- Hangs one suction cup from a lifter's arm, and slides along it by hand to suit the sheet.
- Arm: painted 50 mm square tube, corner radius 6 mm; its axis is the datum.
- To one side stands an upright steel guide tube, 25 mm in diameter and 88 mm long. Its axis is 42.5 mm from the datum and its top 27 mm above it. It is welded on.
- On the other side an M10 hand screw clamps the arm at axis height, through a weld nut that locates in a 12.5 mm hole.
- The worst cup pulls down 1.2 kN on the guide tube's axis.
- Stops on the arm leave 350 mm between them; at least 280 mm must remain as travel.
- Yearly need: 2,400, for indoor use.

The load hangs well outside the arm, so this sleeve tries to roll round it. The top wall then bears on the near edge of the arm's flat, 19 mm from the axis, with about 1.9 kN. The side wall that brings the load up is 8.5 mm further out, so the top wall sees some 16 N m.

In a 5 mm wall 60 mm long that is about 66 MPa; at 4 mm it would be about 100 MPa. I take S355 square tube, 62 mm outside with a 5 mm wall, which leaves a 52 mm bore and 1 mm of play a side.

The length of 60 mm leaves 290 mm of travel. The tube's seam goes in the top wall and is shaved 0.3 mm deep over 8 mm, or the sleeve would ride on the bead. One 12.5 mm hole locates the nut.

The model, in CadQuery:

```python
"""Holder sleeve, about its own axis, which runs along y; the hand screw's side is toward +x, and z is up.

Clamped and hanging on the arm, it has the arm's axis, the datum, at x = -1, z = 1.
"""

import cadquery as cq

SEAM_W, SEAM_DEPTH = 8, 0.3  # the tube's inside seam is shaved out of every sleeve
WELD_NUT_HOLE = 12.5
HOLDER = 62
HOLDER_L = 60
HOLDER_WALL, HOLDER_R = 5, 8

bore_size = HOLDER - 2 * HOLDER_WALL

tube_bore = (
    cq.Workplane("XY")
    .box(bore_size, HOLDER_L, bore_size)
    .edges("|Y")
    .fillet(HOLDER_R - HOLDER_WALL)
)
weld_nut_hole = (
    cq.Workplane("YZ", origin=(HOLDER / 2, 0, 0))
    .circle(WELD_NUT_HOLE / 2)
    .extrude(-2 * HOLDER_WALL)
)
seam_track = cq.Workplane("XY").box(
    SEAM_W, HOLDER_L, bore_size / 2 + SEAM_DEPTH, centered=(True, True, False)
)

sleeve = (
    cq.Workplane("XY")
    .box(HOLDER, HOLDER_L, HOLDER)
    .edges("|Y")
    .fillet(HOLDER_R)
    .cut(tube_bore)
    .cut(weld_nut_hole)
    .cut(seam_track)
)

result = sleeve
```
